Customers bolt their tools to this part, which tops the moving carriage of an XY gantry. It also holds the moving end of a cable chain beside the stage. One a gantry, 100 a year.

From the carriage's centre, x toward the chain, z up from the carriage's top (mm):
- Carriage: 64 in x, 65 in y, M6 threads at (±25, ±12.5), 7 deep.
- Tool, on top: M6 at the centre and at the corners of a 25 and a 50 square.
- Chain end: 38.2 wide, centred at x 81.5, hanging from a face at z 17.8. M3 screws at x 92.5 and 70.5, y −27.5; a wider chain uses 92.5 and 50.5. Repeat the row at y 27.5.

The payload is 30 kg, up to 50 mm off centre. Keep the top below z 30. The tool must lie flat over the whole carriage.

The chain's face lies 17.8 mm above the carriage, so a block with a wing does both jobs in one piece. It is milled from 6061-T6 bar in two set-ups, 133 × 65 × 23.5 mm. The wing is the top 5.7 mm, from x 32 to 101, and it just covers the chain end's outer edge at 100.6.

The screws to the carriage sit in recesses 20 mm deep, with 3.5 mm under their heads. The tool then lies flat over them, and 10 mm screws enter 6.5 of the carriage's 7 mm.

An off-centre payload gives 295 × 50 = 15 N m. Across the 25 mm screw pitch that is 600 N, or 300 N a screw, which M6 in aluminium holds.

The tool's threads are 12 mm deep, twice their diameter. The chain's M3 threads go through the wing. Four more M3 threads near the chain's middle have no set use.

The model, in FreeCAD:

```python
"""Tool plate."""

import FreeCAD as App
import Part
from FreeCAD import Vector

GRID = 25
PITCH = {2: 0.4, 2.5: 0.45, 3: 0.5, 6: 1}
CLEAR = {2: 2.2, 2.5: 2.9, 3: 3.4, 6: 6.6}
COUNTERBORE = {3: 6, 6: 11}
CLIP, CLIP_R = 5.5, 2  # the wing's two outer corners: clip, and the radius that rounds it


def four(a, b, at=(0, 0)):
    """The corners of a rectangle a by b."""
    return [(at[0] + i * a / 2, at[1] + j * b / 2) for i, j in ((-1, -1), (1, -1), (1, 1), (-1, 1))]


STAGE_W = 64
TOP_L = 65
CHAIN_OFF = 81.5
END_HOLE_SPAN = 22
WIDE_HOLE_SPAN = 42
CHAIN_TAPS = [CHAIN_OFF + END_HOLE_SPAN / 2 - s for s in (0, END_HOLE_SPAN, WIDE_HOLE_SPAN)]
ARM_REACH = 101  # the wing's end, from the carriage's centre
TOOL_T, TOOL_WING, TOOL_SINK, TOOL_THREAD, TOOL_ROW = 23.5, 5.7, 20, 12, 27.5
TOOL_SCREWS = four(2 * GRID, GRID)
TOOL_TAPS = [(0, 0)] + four(GRID, GRID) + four(2 * GRID, 2 * GRID)
TOOL_CHAIN_TAPS = [(x, s * TOOL_ROW) for s in (-1, 1) for x in CHAIN_TAPS] + four(10, 39, (CHAIN_OFF - 5, 0))


def drill(shape, points, d, depth):
    """Holes from the plate's top down."""
    return shape.cut([Part.makeCylinder(d / 2, depth, Vector(x, y, TOOL_T - depth)) for x, y in points])


def tap_blind(shape, points, m, depth):
    """A thread, with its core hole two pitches deeper."""
    shape = drill(shape, points, m, depth)
    return drill(shape, points, m - PITCH[m], depth + 2 * PITCH[m])


def counterbore(shape, points, m, sink, depth):
    shape = drill(shape, points, CLEAR[m], depth)
    return drill(shape, points, COUNTERBORE[m], sink)


def outline(corners):
    """A face within corners (u, v)."""
    points = [Vector(u, v, 0) for u, v in corners]
    return Part.Face(Part.makePolygon(points + points[:1]))


def clipped_end(x, width, way, clip=CLIP):
    """The corners of a plate's end at x, which faces the given way along x."""
    return [(x - way * dx, way * y) for dx, y in ((clip, -width / 2), (0, clip - width / 2), (0, width / 2 - clip), (clip, width / 2))]


def tool_outline():
    return [(-STAGE_W / 2, TOP_L / 2), (-STAGE_W / 2, -TOP_L / 2)] + clipped_end(ARM_REACH, TOP_L, 1)


p = outline(tool_outline()).extrude(Vector(0, 0, TOOL_T))
clip_edges = [e for e in p.Edges if e.BoundBox.ZLength > TOOL_T / 2 and e.CenterOfMass.x > STAGE_W / 2]
p = p.makeFillet(CLIP_R, clip_edges)
p = p.cut(Part.makeBox(ARM_REACH, TOP_L, TOOL_T - TOOL_WING, Vector(STAGE_W / 2, -TOP_L / 2, 0)))
p = counterbore(p, TOOL_SCREWS, 6, TOOL_SINK, TOOL_T)
p = tap_blind(p, TOOL_TAPS, 6, TOOL_THREAD)
p = drill(p, TOOL_CHAIN_TAPS, 3, TOOL_WING)

result = p
Part.show(result)
```
